Where a robot's cables come out of its elbow joint, they turn through a right angle inside a round mouth in the link arm. This cover closes the mouth. The mouth is Ø114 in a flat milled aluminium face that runs out to about Ø150, and a foam seal fills a 1 mm gap between cover and face. The Ø22 bundle leaves its guide 67 mm below the face and bows outward as the joint turns, so more depth than the mouth gives is welcome. No load but knocks; metal dust and water jets outside. The cover comes off for cable changes. 400 a year.

A dome gives the cables room and sheds dust and water. It stands 22 mm high, with a wall of 3 mm at the top that thickens to about 4 mm at the foot. With the 1 mm gap this adds 20 mm of depth over the middle of the mouth. Being round and free of undercuts, it can be moulded in a tool that simply opens and shuts; PC-ABS stands the knocks and needs no paint.

The flange is Ø144 and 4 mm thick, inside the 150 mm face. Six M4 screws on a 131 mm circle press it on the foam, about 66 mm apart, so that the plastic doesn't bow much between them. On foam alone, nothing would stop the flange 1 mm above the face: screws tightened hard would crush the foam and bend the flange. So a pad of Ø8, 1 mm high, stands under each screw hole and meets the face. The screws are tightened to 0.5 N m: each then pulls about 600 N, which loads the plastic under its head with 28 MPa, about half its yield. The seal's designer is asked to cut the seal's holes to Ø9, so that they clear the pads; this leaves 4 mm of foam between them and the mouth. A lip of Ø111 reaches 3 mm below the flange. It crosses the 1 mm gap and enters the mouth with 1.5 mm of play, which places the cap roughly while the screws are started.

CAD program (build123d, mm):

```python
"""Elbow cap. z = 0 is the flange's underside, 1 mm above the face round the mouth; the dome rises toward +z."""

import math
from build123d import *

def polar(r, angle):
    return r * math.cos(math.radians(angle)), r * math.sin(math.radians(angle))


def ring(pcd, count, start=None):
    """Places on a bolt circle; they straddle the +x axis unless a start angle is given."""
    return [polar(pcd / 2, (180 / count if start is None else start) + 360 * k / count) for k in range(count)]


CLEAR = {3: 3.4, 4: 4.5, 5: 5.5, 6: 6.6, 8: 9, 10: 11, 12: 13.5, 16: 17.5, 20: 22}


def outline(corners, plane=Plane.XY, radius=0):
    """A sketch through corners (x, y) or (x, y, radius), each rounded to its radius."""
    spots, edges, ends = [Vector(*c[:2]) for c in corners], [], []
    for k, corner in enumerate(corners):
        r, here = corner[2] if len(corner) > 2 else radius, spots[k]
        back, on = (spots[k - 1] - here).normalized(), (spots[(k + 1) % len(spots)] - here).normalized()
        half = math.radians(back.get_angle(on)) / 2
        ends.append((here + back * r / math.tan(half), here + (back + on).normalized() * (r / math.sin(half) - r), here + on * r / math.tan(half)) if r else (here,))
    for k, arc in enumerate(ends):
        edges += [Edge.make_three_point_arc(*arc)] if len(arc) > 1 else []
        edges.append(Edge.make_line(arc[-1], ends[(k + 1) % len(ends)][0]))
    return plane * Face(Wire(edges))


ELBOW_MOUTH = 114
CAP_RIM = 15
CAP_RISE = 22
GASKET_GAP = 1
PAD_D = 8  # pads under the screw holes stand on the face and hold the gap; the seal's holes must be cut to clear them


def cap_screws(mouth):
    return ring(mouth + CAP_RIM + 2, 6)


mouth = ELBOW_MOUTH

r = mouth / 2
with BuildPart() as cap:
    revolve(outline([(0, CAP_RISE - 3), (r * 0.6, CAP_RISE - 3, 30), (r - 4.2, 2), (r - 4, -3), (r - 1.5, -3), (r - 1.5, 0), (r + CAP_RIM, 0), (r + CAP_RIM, 4, 1.5), (r, 4, 4), (r * 0.62, CAP_RISE, 33), (0, CAP_RISE)], Plane.XZ), Axis.Z)
    with Locations(*cap_screws(mouth)):
        Cylinder(PAD_D / 2, GASKET_GAP, align=(Align.CENTER, Align.CENTER, Align.MAX))
        Hole(CLEAR[4] / 2)

result = cap.part
```
